The main bearing of a CNC rotary table is held in its housing by this part. Heights are from the housing's seat face, positive towards the work.
- Bearing: 260 mm outside, from -7 to +18 mm; its inner ring, 227.5 mm across, turns.
- Housing: 285 H6 bore, 22 mm deep; 330 mm recess above the seat face; twelve M8 threads on a 308 mm circle.
- Assembly: bearing, 218 mm clamp ring below it and 252 mm worm wheel are lowered in on the spindle.
- Front cover: its 259.9 mm spigot presses on the bearing's outer ring; flange at +27 mm, twelve M8 screws on a 290 mm circle. Its shaft seal and O-rings close the top.
- Grease: comes up a 4 mm hole, 24 mm and 151 mm from the axis in plan, for the bearing's groove at +5.5 mm.
- Oil below must stay there.
- Load: 5.9 kN downwards (5.16 kN on the faceplate, the rest turning parts), or 5.3 kN radially when upright.
- Bearing's bore and ledge true to this part's spigot and flange within 0.01 mm.
- Quantity: 60 yearly.

The bearing needs a ledge beneath its outer ring, but a ledge in the housing would stop the 252 mm wheel from going in. A separate ring solves this: it slides onto the spindle before the wheel, and the finished group is lowered in.

It is turned from C45. Spigot, flange, bore and ledge are ground in one holding, so the bearing sits true to the spigot and flange. The spigot, 284.99 h5, has 0.01 to 0.065 mm of play in the housing, so the spigot's centre can lie up to 0.033 mm off that of the housing's bore; the bearing's own play in its 260 H6 bore comes on top.

The ledge is 238 mm inside. It carries only the outer ring and leaves 10 mm round the turning clamp ring. The flange is 26.7 mm thick, 0.3 mm short of the cover, so that the cover presses on the bearing first.

Twelve counterbores, 17 mm deep, leave 9.7 mm under the screw heads; an M8 x 25 screw then reaches 15.3 mm into the iron.

A cross hole, plugged at the rim, takes grease from the housing to the bearing's groove. An O-ring in the spigot holds back the oil between this part and the housing. Oil can still rise through the gap round the clamp ring and wash out the bearing's grease; the front cover's seals only keep it from leaking out. So the part as drawn misses the need that oil below stays there.

It must take a 210 x 240 x 15 shaft seal under the ledge, lip downwards. This needs a 240 mm bore from -11 to -27 mm, in a skirt 250 mm outside where it reaches below the spigot, to clear the housing's 256 mm bore there. The clamp ring must become 22 mm thick, with M8 x 40 screws, and be ground to 210 mm below its top 3 mm as the seal's track, with a lead-in at its lower edge.

The part in CadQuery (millimetres):

```python
"""Bearing seat."""

from math import cos, dist, radians, sin, sqrt
import cadquery as cq


def ring(circle, count, start=0):
    """Places on a bolt circle."""
    return [polar(circle / 2, start + 360 * k / count) for k in range(count)]


def polar(r, angle):
    return r * cos(radians(angle)), r * sin(radians(angle))


CORE = {3: 2.5, 5: 4.2, 6: 5, 8: 6.8, 10: 8.5, 12: 10.2, 16: 14}
CLEAR = {3: 3.4, 5: 5.8, 6: 6.6, 8: 9, 10: 11, 16: 17.5}
HEAD = {6: 11, 8: 14.5, 16: 26}
TAP_DEPTH = {3: 9, 5: 12, 6: 13, 8: 20, 10: 19, 12: 22, 16: 24}
DRILL_DEPTH = {3: 11, 5: 15, 6: 16, 8: 23, 10: 24, 12: 28, 16: 30}
GLAND_W = 4
GLAND_DEPTH = 2.5
CLOSE_SLIP = 0.01
GREASE_AT = (24, 151)
GREASE_D = 4
GREASE_PLUG = (5, 6)
MAIN_BEARING = (200, 260, 25)
MAIN_Z = 216
MAIN_TOP = MAIN_Z + MAIN_BEARING[2]
LEDGE_D = 238
NIP = 0.3
SEAT_D, SEAT_SPIGOT, SEAT_Z, SEAT_BOTTOM, SEAT_SINK = 329, 285, 223, 204, 17
SEAT_SCREWS, FRONT_SCREWS = ring(308, 12, 15), ring(290, 12)
FRONT_Z = 250


def relief(before, after, root, z0, z1):
    """A groove between two diameters, going up."""
    return [(before / 2, z0), (root / 2, z0), (root / 2, z1), (after / 2, z1)]


def gland(d, bore, z, depth=GLAND_DEPTH):
    """An O-ring's groove in a spigot."""
    return relief(d, d, bore - 2 * depth, z - GLAND_W / 2, z + GLAND_W / 2)


def broken(*corners):
    """A turned outline of (r, z); a third number chamfers that corner."""
    points = []
    for k, (r, z, *size) in enumerate(corners):
        if not size:
            points.append((r, z))
            continue
        for near in (corners[k - 1], corners[(k + 1) % len(corners)]):
            share = size[0] / dist((r, z), near[:2])
            points.append((r + share * (near[0] - r), z + share * (near[1] - z)))
    return points


SEAT_GLAND_Z = 213
SEAT = broken(
    ((SEAT_SPIGOT - CLOSE_SLIP) / 2, SEAT_BOTTOM, 1.5), *gland(SEAT_SPIGOT - CLOSE_SLIP, SEAT_SPIGOT, SEAT_GLAND_Z),
    ((SEAT_SPIGOT - CLOSE_SLIP) / 2, SEAT_Z), (SEAT_D / 2, SEAT_Z, 1), (SEAT_D / 2, FRONT_Z - NIP, 1), (MAIN_BEARING[1] / 2, FRONT_Z - NIP, 1.2),
    (MAIN_BEARING[1] / 2, MAIN_Z), (LEDGE_D / 2, MAIN_Z), (LEDGE_D / 2, SEAT_BOTTOM, 1))

GREASE_Z = (MAIN_Z + MAIN_TOP) / 2 - SEAT_Z
GREASE_MOUTH = (GREASE_AT[0], sqrt((SEAT_D / 2) ** 2 - (GREASE_AT[0] - GREASE_D) ** 2), GREASE_Z)

top = cq.Workplane("XY", origin=(0, 0, FRONT_Z - NIP - SEAT_Z))
mouth = cq.Workplane("ZX", origin=GREASE_MOUTH)
underside = cq.Workplane("YX", origin=(*GREASE_AT, 0))

seat = (
    cq.Workplane("XZ", origin=(0, 0, -SEAT_Z))
    .polyline(SEAT).close()
    .revolve(360, (0, 0, 0), (0, 1, 0))
)
seat = (
    seat.copyWorkplane(top)
    .pushPoints(SEAT_SCREWS)
    .cboreHole(CLEAR[8], HEAD[8], SEAT_SINK)
)
seat = seat.copyWorkplane(top).pushPoints(FRONT_SCREWS).hole(8, TAP_DEPTH[8])
seat = seat.copyWorkplane(top).pushPoints(FRONT_SCREWS).hole(CORE[8], DRILL_DEPTH[8])

seat = seat.copyWorkplane(mouth).pushPoints([(0, 0)]).hole(CORE[GREASE_PLUG[0]], 38)
seat = seat.copyWorkplane(underside).pushPoints([(0, 0)]).hole(GREASE_D, GREASE_Z)
seat = seat.copyWorkplane(mouth).pushPoints([(0, 0)]).hole(GREASE_PLUG[0], TAP_DEPTH[GREASE_PLUG[0]])

result = seat
```
